- Moves a toy robot along: driven at the top by a crank, it reaches down through a hollow leg and pushes on the floor through openings in the foot. 20,000 a year.
- Datum: crankshaft axis, 81.4 above the floor; x outward from the motor's middle.
- Eccentric: 8 across, 1.5 thick, centred at x = 7.4, throw 1.5; a cheek 10 across outside it.
- Guide rod: 2 across, 26.9 below, reaching x = 17.5.
- Leg centre: x = 15. Foot's top, 8.6 above the floor, has a window 1.8 × 20.6; the sole has two slots 3 × 10.2, at 6 ahead and behind.
- A 3.2 shaft passes 5 ahead and 10.9 below.
- Wanted: about 1 mm of lift and 6 of sweep.
- Load: the toy's weight, 1.1 N.

Lift and sweep both come from the length. At 81.1 mm from eye to prong ends, the prongs go 1.2 mm below the floor line at the bottom of the throw. The sweep is 3 × (81.1 − 26.9)/26.9 = 6.0 mm.

The bar is blanked from 1.2 mm DC01, which leaves 0.3 mm a side in the foot's window and 0.9 in the sole's slots. An eye bored 8.1 mm runs on the eccentric. A slot 2.15 mm wide slides on the guide rod, with 3.4 mm of travel for a 3 mm stroke.

Eccentric and leg are 7.6 mm apart sideways, so the bar has a 45° joggle. It lies between 12 and 21 mm below the eye, above the guide slot, which stays flat. The shank is 4 mm wide to pass the shaft ahead of it.

Two prongs, 12 mm apart, keep the toy from tipping forward or back on one point. Their ends are rounded.

CAD program (FreeCAD, mm):

```python
"""Walking bar. Rides on an eccentric and slides on the guide rod; joggled out toward +Z to hang inside the leg.
The origin is the middle of the eye, 1.5 off the crankshaft axis and at x = 7.4 in the brief; -Y is down, and +Z is the brief's x."""

import FreeCAD as App
import Part
from FreeCAD import Vector
from math import cos, radians, sin, sqrt

LEG_X = 15
PLATE_T = 0.5
PLATE_X = 6
PLATE_OUT, END_PLAY, HOLE_PLAY = PLATE_X + PLATE_T, 0.15, 0.1
MODULE = 0.4
PINION_Z = 10
MAIN_Z = 50
THROW = 1.5
ECCENTRIC_D = 8
ECCENTRIC_T = 1.5
GUIDE_Z = 54.5
GUIDE_HOLE = 2.15
BAR_T, BAR_L, BAR_W, BAR_EYE_D = 1.2, 81.1, 4, 11.4
BAR_TOP_X = PLATE_OUT + END_PLAY + ECCENTRIC_T / 2
JOGGLE_AT, JOGGLE_ANGLE, JOGGLE_R = 12, 45, 1
PRONG_Y, PRONG_W, PRONG_L, PRONG_BEAM = 6, 2.2, 3.2, 2.8
CORNER_R = 1


def polar(r, angle):
    """A vector in the YZ plane, its angle counted from +Y toward +Z."""
    return Vector(0, r * cos(radians(angle)), r * sin(radians(angle)))


def centres(teeth):
    return MODULE * (teeth + PINION_Z) / 2


ARBOR = Vector(-5, 70.5, 0)
CRANK = Vector(0, ARBOR.y + sqrt(centres(MAIN_Z) ** 2 - ARBOR.x ** 2), 0)


def line(start, end):
    return Part.LineSegment(start, end).toShape()


def arc(centre, start, end):
    """The shorter arc about centre from start to end."""
    middle = (start - centre) + (end - centre)
    middle = middle * ((start - centre).Length / middle.Length)
    return Part.Arc(start, centre + middle, end).toShape()


def face(edges):
    return Part.Face(Part.Wire(Part.sortEdges(edges)[0]))


def band(t, start, heading, *moves):
    """Section of a sheet of thickness t along a bent course in the YZ plane.
    A move is a straight length, or a bend (angle, inside radius)."""
    at = start
    across = polar(t / 2, heading + 90)
    edges = [line(at - across, at + across)]
    for move in moves:
        if isinstance(move, tuple):
            angle, radius = move
            inward = heading + (90 if angle > 0 else -90)
            centre = at + polar(radius + t / 2, inward)
            for r in (radius, radius + t):
                edges.append(arc(centre, centre - polar(r, inward), centre - polar(r, inward + angle)))
            at = centre - polar(radius + t / 2, inward + angle)
            heading += angle
        else:
            end = at + polar(move, heading)
            across = polar(t / 2, heading + 90)
            edges += [line(at - across, end - across), line(at + across, end + across)]
            at = end
    across = polar(t / 2, heading + 90)
    edges.append(line(at - across, at + across))
    return face(edges)


GUIDE_DROP = CRANK.y - GUIDE_Z
JOGGLE_RUN = (LEG_X - BAR_TOP_X - (2 * JOGGLE_R + BAR_T) * (1 - cos(radians(JOGGLE_ANGLE)))) / sin(radians(JOGGLE_ANGLE))


def root(centre, r, direction):
    """Fillet between a round and the side of the bar: its centre, its end on the round and its end on the bar."""
    x = BAR_W / 2 + CORNER_R
    offset = Vector(x, direction * sqrt((r + CORNER_R) ** 2 - x ** 2), 0)
    middle = centre + offset
    return middle, centre + offset * (r / (r + CORNER_R)), middle - Vector(CORNER_R, 0, 0)


def bar_outline():
    """The bar hanging from its eye."""
    eye_r = BAR_EYE_D / 2
    boss_r = (BAR_W + GUIDE_HOLE) / 2
    upper = Vector(0, -GUIDE_DROP + THROW + 0.5, 0)
    lower = Vector(0, -GUIDE_DROP - THROW - 0.5, 0)
    upper_side, lower_side = upper + Vector(boss_r, 0, 0), lower + Vector(boss_r, 0, 0)
    eye_c, eye_end, eye_bar = root(Vector(0, 0, 0), eye_r, -1)
    upper_c, upper_end, upper_bar = root(upper, boss_r, 1)
    lower_c, lower_end, lower_bar = root(lower, boss_r, -1)

    r = CORNER_R
    neck = BAR_W / 2
    inner, outer = PRONG_Y - PRONG_W / 2, PRONG_Y + PRONG_W / 2
    tip = -BAR_L
    beam_bottom = tip + PRONG_L
    beam_top = beam_bottom + PRONG_BEAM
    beam_bar = Vector(neck, beam_top + r, 0)
    beam_end = Vector(neck + r, beam_top, 0)

    half = [
        arc(eye_c, eye_end, eye_bar),
        line(eye_bar, upper_bar),
        arc(upper_c, upper_bar, upper_end),
        arc(upper, upper_end, upper_side),
        line(upper_side, lower_side),
        arc(lower, lower_side, lower_end),
        arc(lower_c, lower_end, lower_bar),
        line(lower_bar, beam_bar),
        arc(Vector(neck + r, beam_top + r, 0), beam_bar, beam_end),
        line(beam_end, Vector(outer - r, beam_top, 0)),
        arc(Vector(outer - r, beam_top - r, 0), Vector(outer - r, beam_top, 0), Vector(outer, beam_top - r, 0)),
        line(Vector(outer, beam_top - r, 0), Vector(outer, tip + r, 0)),
        arc(Vector(outer - r, tip + r, 0), Vector(outer, tip + r, 0), Vector(outer - r, tip, 0)),
        line(Vector(outer - r, tip, 0), Vector(inner + r, tip, 0)),
        arc(Vector(inner + r, tip + r, 0), Vector(inner + r, tip, 0), Vector(inner, tip + r, 0)),
        line(Vector(inner, tip + r, 0), Vector(inner, beam_bottom, 0)),
    ]
    edges = half + [edge.mirror(Vector(0, 0, 0), Vector(1, 0, 0)) for edge in half]
    edges.append(Part.Arc(eye_end, Vector(0, eye_r, 0), Vector(-eye_end.x, eye_end.y, 0)).toShape())
    edges.append(line(Vector(inner, beam_bottom, 0), Vector(-inner, beam_bottom, 0)))

    eye = face([Part.makeCircle((ECCENTRIC_D + HOLE_PLAY) / 2)])

    w = GUIDE_HOLE / 2
    top = -GUIDE_DROP + THROW + 0.2
    bottom = -GUIDE_DROP - THROW - 0.2
    slot = face([
        Part.Arc(Vector(w, top, 0), Vector(0, top + w, 0), Vector(-w, top, 0)).toShape(),
        line(Vector(-w, top, 0), Vector(-w, bottom, 0)),
        Part.Arc(Vector(-w, bottom, 0), Vector(0, bottom - w, 0), Vector(w, bottom, 0)).toShape(),
        line(Vector(w, bottom, 0), Vector(w, top, 0)),
    ])
    return face(edges).cut(eye).cut(slot)


outline = bar_outline()
side = band(BAR_T, Vector(0, BAR_EYE_D, 0), 180, BAR_EYE_D + JOGGLE_AT, (-JOGGLE_ANGLE, JOGGLE_R), JOGGLE_RUN, (JOGGLE_ANGLE, JOGGLE_R), BAR_L)
strip = side.translated(Vector(-2 * PRONG_Y, 0, 0)).extrude(Vector(4 * PRONG_Y, 0, 0))
blank = outline.translated(Vector(0, 0, -LEG_X)).extrude(Vector(0, 0, 2 * LEG_X))

result = strip.common(blank)
Part.show(result)
```
